The last stage of the robot's tool-turning drive needs a short shaft from a bevel gear to a wave generator. It sees 1.1 N m at peak and up to 5,200 rpm, reversing, in oil.

Zero is the gear's front face; all bores are 10 mm. The gear reaches to 8.4, with a 0.2 shim behind it. Two 10 × 19 × 5 bearings follow, at 8.6 to 13.6 and 14.6 to 19.6, their outer rings set against a 1 mm rib. The generator fills 19.6 to 30.1. Gear and generator have keyways for 3 × 3 × 8 keys, and both push endwise, so the whole row must stay together. In front, keep within 5 mm of the gear's face, as another shaft crosses there; behind, a cup's floor begins at 37, and the heads of its eight screws reach forward to 32.4, outside a 15.5 mm circle. 1,200 a year.

Everything on it has a 10 mm bore, so the shaft stays one diameter, 10.01 mm, without shoulders. That makes it a plain turned and parted piece of C45, and parts can go on from either end. Torsion is only 16 × 1.1 N m / (π × 10³ mm³) = 5.6 MPa in the plain shaft, so even several times that at the keyseats is little.

Without shoulders, two circlips hold the row: one groove ends at the gear's front face, the other starts behind the generator at 30.1. The bearings, set against the rib from both sides, then take thrust in either direction.

Each keyseat is 3 × 8 mm and 1.8 deep, and lies wholly under its hub. A key carries 1.1 N m / 5 mm = 220 N, about 37 MPa on the hub's side. The ends stand 2.9 and 2.5 mm beyond the row, enough metal outside the grooves and well within the room: the rear end, at 32.6, just enters the ring of screw heads, 2.7 mm clear of them all round.

The model, in FreeCAD:

```python
"""A6 input shaft. z runs from the gear to the generator; the gear's front face, the brief's zero, is at z = 90.9."""

import FreeCAD as App
import Part
from FreeCAD import Vector

CIRCLIPS = {10: (9.6, 1.1, 1, 1.8, 3.3)}  # DIN 471: groove, its width; thickness, breadth, lug
PRESS = 0.01


def clip_groove(d, z, side):
    """The groove of a circlip that lies against a face at z, above it (1) or below it (-1)."""
    floor, width = CIRCLIPS[d][:2]
    return (floor, *sorted((z, z + side * width)))


BEVEL_X = 77.5
MITRE_FRONT = 13.4
KEY_AT = 17.6
KEYS = {"3x3x8": (3, 3, 8, 1.8)}  # DIN 6885 A: width, height, length, depth in the shaft
KEYSEATS = [("3x3x8", 10, BEVEL_X + KEY_AT), ("3x3x8", 10, 116)]  # key, shaft diameter, z
GENERATOR_END = 121


def turned(d, low, high, lead, grooves):
    """The solid of revolution, with a chamfer on each end and its ring grooves."""
    r = d / 2
    points = [(0, low), (r - lead, low), (r, low + lead)]
    for floor, z0, z1 in grooves:
        points += [(r, z0), (floor / 2, z0), (floor / 2, z1), (r, z1)]
    points += [(r, high - lead), (r - lead, high), (0, high), (0, low)]
    profile = Part.Face(Part.makePolygon([Vector(x, 0, z) for x, z in points]))
    return profile.revolve(Vector(0, 0, 0), Vector(0, 0, 1), 360)


def keyseat(key, d, z):
    """The metal that one keyseat takes away; it faces +x."""
    width, _, length, depth = KEYS[key]
    r = width / 2
    x = d / 2 - depth
    low, high = z - length / 2 + r, z + length / 2 - r
    slot = Part.Wire([
        Part.LineSegment(Vector(x, r, low), Vector(x, r, high)).toShape(),
        Part.Arc(Vector(x, r, high), Vector(x, 0, high + r), Vector(x, -r, high)).toShape(),
        Part.LineSegment(Vector(x, -r, high), Vector(x, -r, low)).toShape(),
        Part.Arc(Vector(x, -r, low), Vector(x, 0, low - r), Vector(x, r, low)).toShape(),
    ])
    return Part.Face(slot).extrude(Vector(depth + 1, 0, 0))


shaft = turned(10 + PRESS, 88, GENERATOR_END + 2.5, 0.3,
               [clip_groove(10, BEVEL_X + MITRE_FRONT, -1), clip_groove(10, GENERATOR_END, 1)])
for key, d, z in KEYSEATS:
    shaft = shaft.cut(keyseat(key, d, z))

result = shaft
Part.show(result)
```
